The moving lid of a small relief valve on an outdoor oil tank is wanted, 400 a year. It rests on an upright round seat, 34 in outside diameter and bored 28, whose top is bevelled from outside to a flat land 0.5 wide and stands 4 above a 46 mm hexagon. Between them goes a flat rubber ring of 6 x 36 x 2, which moves with the lid and is squeezed to 1.75 when shut. A 6 mm brass stem, fixed to the lid from below, guides it and pulls it down with 18 N; from 30 kPa on it rises, by up to 4. Rain and ice must stay out of the seat, and no water may creep down the stem.

Rain decides the shape. The lid is a 44 mm disc with a skirt that hangs 3 mm below the face behind the rubber, and so 1.25 mm below the top of the seat when shut. Inside, the skirt is 37 mm: it clears the 34 mm seat by 1.5 mm all round and centres the 36 mm rubber for gluing. Its lower edge still stands 2.75 mm above the hexagon, so water drains and gas gets out.

The stem's socket is blind, 5 mm deep in a 7 mm disc. The 2 mm roof leaves no joint on top for water to enter. Its 6.1 mm bore leaves the gap of 0.05 mm all round that silver solder needs to run in.

I turn it from free-cutting brass, which stands the weather and brazes to the stem. Recess and socket are cut in one chucking, so that socket and sealing face are square to each other. In its gap the stem could still lean by 1.1 degrees, which is 0.6 mm across the seat, so a jig holds it square to that face while it is brazed. The top edge has a 1 mm chamfer.

The model, in CadQuery:

```python
"""Valve disc. Disc and rain skirt in one; the origin is the face behind the seal."""

import cadquery as cq

BRAZE_PLAY = 0.1
DISC_D, DISC_T, DISC_SKIRT, DISC_SOCKET = 44, 7, 3, 5
DISC_STEM_D = 6
DISC_SEAL = (DISC_STEM_D, 36, 2)

disc = (
    cq.Workplane("XY", origin=(0, 0, -DISC_SKIRT))
    .circle(DISC_D / 2)
    .extrude(DISC_SKIRT + DISC_T)
    .faces(">Z")
    .edges()
    .chamfer(1)
    .faces("<Z")
    .workplane()
    .cboreHole(DISC_STEM_D + BRAZE_PLAY, DISC_SEAL[1] + 1, DISC_SKIRT, DISC_SKIRT + DISC_SOCKET)
)

result = disc
```
